A motor's shaft seal needs a carrier at the front, where water jets hit it. The seal is 10 x 15 x 3 mm and must be changeable from outside. With the mounting face as zero, the carrier enters a 22 mm aluminium bore that runs from 2 mm in front to 3.5 mm behind, where a bearing starts. It also has to keep a 0.5 mm cover disc, with a 22.3 mm hole, against the bore's front face. Inside, the shaft is 10 mm across, growing to 12 mm from 1.2 mm behind zero. A circlip 17.9 mm across its lugs turns with it from 2.5 mm behind zero. Nothing may stand more than 5 mm in front. The joint sees 100 C, and we need 10,000 a year.

The front stays bare and wet, so I turn the ring from 303 stainless bar; it needs no coating. Every surface is round.

The seat is 22.04 mm, a 0.04 mm press fit. Aluminium grows more than stainless, but over 80 K that costs only about 0.01 mm of the grip. A 23.5 mm head traps the disc and ends 3.8 mm in front of the mounting face.

The seal's 15 mm bore opens forward with a lead-in, so the seal is pressed in and picked out from outside. It lands on a lip 0.8 mm thick with a 13.2 mm hole, which clears the 12 mm journal by 0.6 mm a side. Behind the lip the bore opens to 19 mm for the turning circlip. The ring stops 0.5 mm short of the bearing, so it never presses on it.

The part in CadQuery (millimetres):

```python
"""Hub ring."""

import cadquery as cq

PILOT_H = 2
DISC_T = 0.5
RING_D, RING_H, RING_MOUTH, RING_SEAT, RING_END = 23.5, 1.3, 15, 22, 3
SEAL_W = 3
SEAL_Z = -2.4
SEAL_STOP_D, SEAL_STOP_T, RING_ROOM = 13.2, 0.8, 19
ROTOR_GRIP = 0.04


def section(*points):
    """Half a section (radius, z) of a round piece."""
    return cq.Workplane("XZ").polyline(points).close()


RING_UNDER = -PILOT_H - DISC_T
RING_FRONT = RING_UNDER - RING_H


def hub_ring_outside():
    seat = (RING_SEAT + ROTOR_GRIP) / 2
    return [(seat - 0.3, RING_END), (seat, RING_END - 0.8), (seat, RING_UNDER), (RING_D / 2, RING_UNDER),
            (RING_D / 2, RING_FRONT + 0.3), (RING_D / 2 - 0.3, RING_FRONT)]


def hub_ring_inside():
    """From the room for the circlip, past the seal's stop, to the mouth."""
    stop, mouth = SEAL_Z + SEAL_W, RING_MOUTH / 2
    return [(RING_ROOM / 2, RING_END), (RING_ROOM / 2, stop + SEAL_STOP_T), (SEAL_STOP_D / 2, stop + SEAL_STOP_T), (SEAL_STOP_D / 2, stop),
            (mouth, stop), (mouth, RING_FRONT + 0.7), (mouth + 0.3, RING_FRONT)]


result = section(*hub_ring_outside(), *reversed(hub_ring_inside())).revolve(360, (0, 0, 0), (0, 1, 0))
```
